Behind the brush roller of a floor robot, a flexible strip must stop crumbs from escaping under the rear edge of a 138 mm wide suction mouth, yet yield to carpet and sills; 100,000 are needed a year. Measured in mm from the floor and from that edge, the strip is held on a rail whose top is 6.8 up, under a clamp that leaves 0.8 of height and 2.5 of depth, and the rail has three grooves 28.1 x 1.2 and 0.9 deep, 1.75 behind the edge at -41, 0 and 41 from the mouth's middle. The roller, 19 in radius, turns 17 ahead of the edge and 19 up, and two 1 mm wires cross the mouth at 23 either side of its middle, 1.8 up.

The strip has to bend at every sill and come back, so it is pressed rubber. Its lip is about 1 mm thick and leans forward by some 20°, down to 0.8 mm above the floor. That stops crumbs without dragging on hard floor all the time, and the lip stays 0.5 mm clear of the bristles at its nearest point.

The foot is 1 mm thick in a gap of 0.8, so the clamp squeezes it by a fifth. Squeeze alone could let it creep forward, so three beads, 28 x 1.1 and 0.8 mm high, drop into the rail's grooves and hold it lengthwise and crosswise.

Two notches, 1.5 mm wide and open at the lip's edge, let the wires pass with 0.25 mm each side. At 137.4 mm the strip is 0.3 mm short of the mouth at each end, so it does not buckle. The mould parts along lip and foot.

The part in build123d (millimetres):

```python
"""Scraper, as fitted: x from the mouth's middle, y to the rear with the mouth's rear edge at y = 41, z up from the floor."""

from build123d import *

L, R = SIDES = (-1, 1)
DRAFT = 1
MOUTH_X = 69
MOUTH_Y = (6.3, 41)
RAIL_TOP = 6.8
WIRE_X = 23
WIRE_Z = 1.8
WIRE_D = 1


def both(*points):
    return [(side * x, y) for side in SIDES for x, y in points]


def oblong(w, h, *at, r=0):
    with BuildSketch() as sketch:
        with Locations(*(at or [(0, 0)])):
            RectangleRounded(w, h, r) if r else Rectangle(w, h)
    return sketch.sketch


def poly(*corners):
    """A polygon; a third number rounds that corner."""
    with BuildSketch() as sketch:
        Polygon(*[c[:2] for c in corners], align=None)
        for x, y, r in (c for c in corners if len(c) > 2):
            fillet(sketch.vertices().sort_by_distance((x, y, 0))[0], r)
    return sketch.sketch


ACROSS = Plane.YZ  # sketch in (y, z), build along x


def prism(outline, start, end, draft=DRAFT, on=Plane.XY):
    """The outline holds at start and narrows toward end by the draft."""
    solids, neutral = [], Plane((0, 0, start), z_dir=(0, 0, end - start))
    for face in outline.faces():
        solid = Solid.extrude(face.moved(Pos(0, 0, start)), (0, 0, end - start))
        if draft:
            solid = solid.draft([f for f in solid.faces() if abs(f.normal_at().Z) < 0.5], neutral, draft)
        solids.append(solid.moved(on.location))
    return Part(Compound(solids).wrapped)


def pad(*args, **words):
    add(prism(*args, **words))


def pocket(*args, **words):
    add(prism(*args, **words), mode=Mode.SUBTRACT)


def scraper_beads(by=0):
    return oblong(28 + 2 * by, 1.1 + 2 * by, *[(x, MOUTH_Y[1] + 1.75) for x in (-41, 0, 41)])


SCRAPER_FOOT = RAIL_TOP + 1

y = MOUTH_Y[1]
with BuildPart() as scraper:
    pad(poly((y + 2.3, RAIL_TOP), (y + 2.3, SCRAPER_FOOT), (y - 1, SCRAPER_FOOT), (y - 3.6, 0.8), (y - 2.6, 0.8), (y - 0.2, RAIL_TOP)), 0.3 - MOUTH_X, MOUTH_X - 0.3, 0, ACROSS)
    pad(scraper_beads(), RAIL_TOP, RAIL_TOP - 0.8, 0)
    pocket(oblong(WIRE_D + 0.5, 6, *both((WIRE_X, y - 3))), 0, WIRE_Z + 1, 0)

result = scraper.part
```
